- A plain bearing for one side of a hand-lifted hood, which swings 90° perhaps twenty times a day.
- Datum: the outer face of the hood's arm. The arm is 5 mm thick and has an 11 mm reamed hole.
- A fixed steel pivot, 7.96 mm in diameter, runs through that hole from a side plate 2.5 mm outside the datum. Its head lies 0.5 mm beyond the arm's inner face.
- The bearing also keeps the arm from rubbing on the side plate.
- The widths across the hood and cabinet scatter by 0.44 mm in all, shared by the two sides.
- Radial load: up to 75 N, from half the hood's weight and one gas spring.
- It must run dry: grease would foul a clean chamber.
- 240 a year.

Acetal slides on steel without grease, and the load is light: 75 N on 8 × 7.1 mm is 1.3 MPa. The bush is turned from rod and reamed.

The body is 11.06 mm, so it presses into the 11 mm hole with 0.06 mm of grip. A 0.4 mm chamfer starts it straight. Pressing closes the bore by about the same amount, so I ream it to 8.1 mm. Fitted, it measures about 8.04 mm and leaves 0.08 mm on the pivot.

An 18 mm flange, 2.1 mm thick, spaces the arm from the side plate. It stands 0.4 mm short of the plate. Two sides together give 0.8 mm of end play, more than the 0.44 mm by which the widths scatter, so the hood can't jam between the plates. A thicker flange would use up that margin.

The part in CadQuery (millimetres):

```python
"""Hood bush. z = 0 is the arm's inner face and z points to the side plate; the datum, the arm's outer face, lies at z = 5."""

import cadquery as cq

SIDE_X = 281
BUSH_SEAT = 11
HOOD_BUSH_BORE = 8.1  # pressing closes the acetal to 8.04, which leaves 0.08 on the pivot's 7.96 shoulder
HOOD_FLOAT = 0.4  # end play between each bush's flange and its side plate; the widths across the hood scatter by 0.44 in all
RIB_X, RIB_T, ARM_T = 263.5, 10, 5
ARM_X = RIB_X + RIB_T


flange = SIDE_X - ARM_X - ARM_T - HOOD_FLOAT
bore, seat = HOOD_BUSH_BORE / 2, BUSH_SEAT / 2 + 0.03

result = (
    cq.Workplane("XZ")
    .polyline([(bore, 0), (seat - 0.4, 0), (seat, 0.4), (seat, ARM_T), (9, ARM_T), (9, ARM_T + flange), (bore, ARM_T + flange)])
    .close()
    .revolve(360, (0, 0), (0, 1))
)
```
